Behind a toy robot's tinted visor, two eyes must glow as separate points, with no light spilling round them. This piece carries the eyes and screens their lamps. Datum: centre of the lamp board's front face; z forwards, mm.

- Board: 50 by 14, with a pair of lamps at x 11 and another at x −11. Three soldered wires stand out at x 0, y −2.2, 0 and 2.2.
- Two posts of the head end at z 1.4, x ±21.5. Screws of 2.2 come through the board into them.
- In front of z 1.4 the head has round openings of 13.5 at x ±11.
- Each eye is a clear rod, up to 3.95 thick, under a head 7 across that rests at z 14.4.
- The visor's inner face crosses each eye's axis at z 19.5.
- Annual need: 100,000. Dry, indoors, with drops.

The job is to block light, so the piece is black ABS, injection moulded, with a closed hood round each pair of lamps.

A plate of 50 by 15 mm fills the 1.4 mm between board and posts. The two board screws pass through 2.4 mm holes in it, so it needs no fastener of its own. A slot of 4 by 9 mm in its middle makes room for the solder.

The hoods stand on the plate at x ±11. They taper from 13 to 10 mm across, which clears the 13.5 mm openings and lets them leave the mould straight forwards. The walls are about 1.2 mm thick. Each hood ends at z 14.4 in a flat top, 1.2 mm thick, on which the eye's head can be cemented.

The hole in that top is 4.1 mm, just over the rod's 3.95 mm, and the eye's head covers it. What light the lamps throw sideways stays in the hood.

The part in FreeCAD (millimetres):

```python
"""Eye mask."""

import FreeCAD as App
import Part
from FreeCAD import Vector

RIB = 1.2
CLEAR = 2.4
EYE_X = 11
EYE_SCREW_X = 21.5
EYE_TUBE, EYE_HOLE, EYE_REACH, MASK_T = 13, 4.1, 13, 1.4
EYE_SIZE = (50, 14)


def rounded_plate(length, width, radius):
    plate = Part.makeBox(length, width, MASK_T, Vector(-length / 2, -width / 2, 0))
    corners = [e for e in plate.Edges if e.BoundBox.ZLength > MASK_T / 2]
    return plate.makeFillet(radius, corners)


mask = rounded_plate(EYE_SIZE[0], EYE_SIZE[1] + 1, 3)
mask = mask.cut(rounded_plate(4, 9, 1.5))  # room for the wires' solder
for x in (-EYE_SCREW_X, EYE_SCREW_X):
    mask = mask.cut(Part.makeCylinder(CLEAR / 2, MASK_T, Vector(x, 0, 0)))

for x in (-EYE_X, EYE_X):  # a hood for each eye's lamps and lens
    base = Vector(x, 0, 0)
    mask = mask.fuse(Part.makeCone(EYE_TUBE / 2, EYE_TUBE / 2 - 1.5, MASK_T + EYE_REACH, base)).removeSplitter()
    mask = mask.cut(Part.makeCone(EYE_TUBE / 2 - RIB, EYE_TUBE / 2 - RIB - 1.4, MASK_T + EYE_REACH - RIB, base))
    mask = mask.cut(Part.makeCylinder(EYE_HOLE / 2, 2 * EYE_REACH, base))

result = mask.removeSplitter()
Part.show(result)
```
